This is the liquid tank of a spraying drone, hung under its hub. Datum: centre of the tank's level top; nose towards -y, z up.

1. Hold 30 L of crop chemicals, with some air.
2. Hang by four M6 screws at x ±82, y ±68, under 38 mm feet, through a 5 g landing. Tank, fittings, pumps and radars weigh about 5 kg.
3. Take two welded necks: outlet, 81.8 mm pilot, facing down at z -353; filler, 59.8 mm pilot, at y 217, z -100, leaning 42° above level.
4. Carry a pump plate on four M4 screws, 56 x 48 mm, centred at y 223, z -237, facing 40° down.
5. Carry a radar bracket on two M4 screws, 52 mm apart, at y -173, z -237, facing 21.5° down.
6. Clear 22 mm bars along x at y ±200, z 5, and legs 272 mm to each side.
7. No screw may open a leak. 150 a year.

A large closed vessel at 150 a year suits rotational moulding: its mould is simple and the tank has no seam to weld. HDPE resists the chemicals and takes welded necks.

The body narrows upward to pass between the bars and downward to drain to the outlet. It is widest, 442 mm, at a belt where the mould parts. Its sections enclose about 42 L outside; wall, front shelf and air space come off that, so 30 L is to be proved by filling.

Threads sit in closed inserts that the 5 mm wall flows round, so only the two mouths pierce it. Each insert has a neck, and the plastic behind its shoulder takes the pull. At 5 g a hanger carries on average 35 x 49 / 4 = 429 N on 113 mm², or 3.8 MPa; the rear pair, nearer the liquid's centre, carries more.

Flat faces seat the pumps, radar and filler. Eight more M4 inserts stand at the front.

CAD program (build123d, mm):

```python
"""Tank. Here z counts from the floor the drone stands on: the brief's datum lies at z 555.
Moulded round its inserts: the wall closes over each in a blind boss, and only the two mouths pass through it."""

import functools
import math
from build123d import *

CUT = Mode.SUBTRACT


def polar(r, angle):
    return r * math.cos(math.radians(angle)), r * math.sin(math.radians(angle))


def corners(x, y):
    return [(x, y), (-x, y), (-x, -y), (x, -y)]


HANGERS = corners(82, 68)
HANGER_D = 20
TANK = [(202, 80, 74, 80, 92, 94, 20), (238, 128, 122, 140, 142, 148, 70), (286, 162, 160, 196, 178, 192, 70), (352, 186, 186, 252, 202, 230, 6), (360, 221, 219, 287, 236, 265, 8),
        (380, 219, 217, 285, 234, 263, 14), (487, 178, 190, 188, 205, 208, 16), (555, 138, 140, 104, 160, 146, 14)]
TANK_WALL, TANK_CORNER = 5, 30
TANK_TOP = TANK[-1][0]
SHELF_Z, SHELF_Y, SHELF_LEAN, SHELF_R = 466, -126, 8, 10
GROOVE_Z, GROOVE_Y, GROOVE_HALF, GROOVE_R = 424, -125, 15, 6
OUTLET_BORE = 76
FILLER_Z = 455
FILLER_BORE = 54
NECK_PILOT = 6
INSERT_D, INSERT_L, HANGER_L, INSERT_END, INSERT_NECK = 9, 11, 17, 3, (0.8, 5)  # closed, rounded ends; the neck as a share of the body, and its length
PUMP_Z = 318
PLATE_SCREWS = corners(28, 24)
RADAR_MOUNT_Z = 318
RADAR_MOUNT_X = 26


def level(z):
    return Plane.XY.offset(z)


def across(x):
    """Sketch in y and z; it extrudes towards +x."""
    return Plane.YZ.offset(x)


def outline(plane, points, r=0):
    with BuildSketch(plane) as s:
        Polygon(*points, align=None)
        if r:
            fillet(s.vertices(), r)
    return s.sketch


def rect(plane, x0, x1, y0, y1, r=0):
    return outline(plane, [(x0, y0), (x1, y0), (x1, y1), (x0, y1)], r)


def circles(plane, d, points=((0, 0),)):
    with BuildSketch(plane) as s:
        with Locations(*points):
            Circle(d / 2)
    return s.sketch


def half_section(points):
    """(diameter, z) pairs, to be revolved about z."""
    return outline(Plane.XZ, [(d / 2, z) for d, z in points])


def drill(plane, d, points, depth):
    """Holes that go in against the plane's normal."""
    extrude(circles(plane, d, points), -depth, mode=CUT)


def under(z):
    """Faces down; its sketch y runs against the piece's."""
    return Plane((0, 0, z), x_dir=(1, 0, 0), z_dir=(0, 0, -1))


def tank_rows(wall):
    """The rows of the surface that lies so far inside the skin."""
    rows = []
    for k, row in enumerate(TANK):
        def normals(j):
            below = Vector(row[0] - TANK[k - 1][0], TANK[k - 1][j] - row[j]).normalized() if k else Vector(0, -1)
            above = Vector(TANK[k + 1][0] - row[0], row[j] - TANK[k + 1][j]).normalized() if k + 1 < len(TANK) else Vector(0, 1)
            return below, above

        faces = [normals(j) for j in range(1, 6)]
        rise = -wall * sum((a + b).Y / (1 + a.dot(b)) for a, b in faces) / len(faces)
        widths = [w - sum(n.X * (wall + n.Y * rise) for n in pair) / sum(n.X ** 2 for n in pair) for w, pair in zip(row[1:6], faces)]
        hollow = faces[0][1].Y < faces[0][0].Y
        rows.append((row[0] + rise, *widths, row[6] + (wall if hollow else -wall)))
    return rows


def tank_plan(z, half, front, rear, front_diagonal, rear_diagonal, r):
    a, b = front_diagonal * math.sqrt(2), rear_diagonal * math.sqrt(2)
    right = [(a - front, -front), (half, half - a), (half, b - half), (b - rear, rear)]
    return outline(level(z), right + [(-x, y) for x, y in right[::-1]], r)


def rim(part, z):
    return [e for e in part.edges() if all(abs((e @ t).Z - z) < 0.01 for t in (0, 0.5, 1))]


@functools.cache
def tank_body(wall=0):
    rows = tank_rows(wall)
    lean = math.tan(math.radians(SHELF_LEAN))
    with BuildPart() as p:
        loft([tank_plan(*row[:6], TANK_CORNER - wall) for row in rows], ruled=True)
        for z, *_, r in rows:
            fillet(rim(p.part, z), r)
        y, z = SHELF_Y + wall, SHELF_Z - wall
        extrude(outline(across(0), [(y, z), (y + 150 * lean, z + 150), (-300, z + 150), (-300, z)], 8 + wall), 300, both=True, mode=CUT)
        fillet([e for e in p.edges(Select.NEW) if abs((e @ 0.5).X) > 1 or (e @ 0.5).Y < y - 20 or (e @ 0.5).Z > z + 20], SHELF_R - wall)
        with BuildPart(mode=CUT) as groove:
            extrude(rect(level(GROOVE_Z - wall), -GROOVE_HALF - wall, GROOVE_HALF + wall, -300, GROOVE_Y + wall, 9 + wall), 130, taper=-2)
            fillet(groove.faces().sort_by(Axis.Z)[0].edges(), 5 + wall)
        fillet(p.edges(Select.NEW), GROOVE_R - wall)
    return p.part


def facet(z, way):
    """The plane on the tank's front (-1) or rear (1) at that height; its y runs uphill and its z outward."""
    j = 2 if way < 0 else 3
    a, b = next((a, b) for a, b in zip(TANK, TANK[1:]) if a[0] <= z < b[0])
    slope = (b[j] - a[j]) / (b[0] - a[0])
    return Plane((0, way * (a[j] + slope * (z - a[0])), z), x_dir=(-way, 0, 0), z_dir=(0, way, -slope))


SHELF_BACK = Plane((0, SHELF_Y, SHELF_Z), x_dir=(1, 0, 0), z_dir=(0, *polar(1, 180 - SHELF_LEAN)))
INSERT_SEATS = [(facet(RADAR_MOUNT_Z, -1), [(-RADAR_MOUNT_X, 0), (RADAR_MOUNT_X, 0)]), (facet(PUMP_Z, 1), PLATE_SCREWS), (facet(258, -1), [(-36, 0), (36, 0)]),
                (level(SHELF_Z), [(x * s, y) for x, y in ((104, -150), (54, -178)) for s in (-1, 1)]), (SHELF_BACK, [(-102, 22), (102, 22)])]
FILLER_SEAT = facet(FILLER_Z, 1)
INSERTS = [(plane, points, INSERT_D, INSERT_L) for plane, points in INSERT_SEATS] + [(level(TANK_TOP), HANGERS, HANGER_D, HANGER_L)]


@functools.cache
def insert_body(d, length):
    """The wall closes round its neck, so that the shoulder takes the pull."""
    share, neck_l = INSERT_NECK
    with BuildPart() as p:
        revolve(half_section([(0, 0), (share * d, 0), (share * d, -neck_l), (d, -neck_l), (d, -length), (0, -length)]), Axis.Z)
        fillet(p.edges().sort_by(Axis.Z)[0], INSERT_END)
    return p.part


with BuildPart() as p:
    add(tank_body())
    add(tank_body(TANK_WALL), mode=CUT)
    for plane, points, d, length in INSERTS:
        with BuildPart(mode=Mode.PRIVATE) as boss:
            extrude(circles(level(-TANK_WALL), d + 2 * TANK_WALL), -length)
            fillet(boss.edges().sort_by(Axis.Z)[0], TANK_WALL + INSERT_END)
            extrude(circles(level(-TANK_WALL - 0.8), d + 2 * TANK_WALL), 2, taper=-45)
        places = [plane * Pos(x, y) for x, y in points]
        add([place * boss.part for place in places])
        add([place * insert_body(d, length) for place in places], mode=CUT)
    drill(under(TANK[0][0]), OUTLET_BORE + NECK_PILOT, [(0, 0)], TANK_WALL + 1)
    drill(FILLER_SEAT, FILLER_BORE + NECK_PILOT, [(0, 0)], TANK_WALL + 1)

result = p.part
```
